- Cushions a robot's elbow at each end of its travel, if the control fails at full speed.
- A hardened Ø10 pin runs in a groove 12 wide and 19.5 deep, on a radius of 32.3. The groove's ends are round; there a Ø12 seat goes 2.5 deeper.
- Contact should begin when the pin's centre is 8.5 from the centre of the round end.
- The pin stops 0.5 short of the groove's floor.
- One blow brings about 5.2 J. The part may be renewed afterwards, but must not fall out or jam the pin in normal use.
- Some grease, 5 to 40 °C.
- 1,000 a year.

Steel would pass the whole blow on to the casting, so this is a block of polyurethane, 95 Shore A, moulded to the shapes it meets. Its back has the 6 mm radius of the groove's end and its front is hollowed to the pin's 5 mm, so both sides bear on a surface and not on a line.

Between them are 9.5 mm of material, which sets the contact point asked for. With 9 mm of width and 19 mm of height that is 1.6 cm³. At an assumed modulus of 60 MPa, 5.2 J squeezes it by about √(2 x 3.2 / 60) = 33 %, a little less as it stiffens; this needs a test.

Rubber must bulge to be soft, so 1.5 mm stays free on each side of the groove. A foot 2.5 mm deep stands in the sunk seat, is glued there, and keeps the block from following the pin. The sides have half a degree of draft.

CAD program (build123d, mm):

```python
"""J3 buffer."""

from typing import NamedTuple
from build123d import *

DRAFT = 1


class Stop(NamedTuple):
    """An end stop at radius r about its axis, which begins to bear lead degrees past a limit. buffer: width, height
    and the length that is squeezed; pin and length: the hardened pin that strikes it; lane: the width of the groove that this runs in."""
    r: float
    lead: float
    buffer: tuple
    pin: float = 0
    length: float = 0
    lane: float = 0


J3_STOP = Stop(32.3, 0.4, (9, 19, 9.5), 10, 35, 12)
BUFFER_FOOT = 2.5
CENTRE = [(0, 0)]


def discs(d, *spots):
    with BuildSketch() as outline:
        with Locations(*spots or CENTRE):
            Circle(d / 2)
    return outline.sketch


def buffer_span(stop):
    """From the centre of a track's end to that of the pin, when this meets the buffer."""
    return stop.buffer[2] + (stop.pin - stop.lane) / 2


stop = J3_STOP

(width, height, _), span = stop.buffer, buffer_span(stop)
with BuildPart() as buffer:
    with BuildSketch() as foot:
        Circle(stop.lane / 2)
        Rectangle(2 * stop.lane, width, mode=Mode.INTERSECT)
        add(discs(stop.pin, (span, 0)), mode=Mode.SUBTRACT)
    extrude(amount=-BUFFER_FOOT)
    with BuildSketch():
        add(foot.sketch)
        Rectangle(span - 0.32 * stop.pin, width, align=(Align.MIN, Align.CENTER))
        add(discs(stop.pin, (span, 0)), mode=Mode.SUBTRACT)
    extrude(amount=height, taper=DRAFT / 2)

result = buffer.part
```
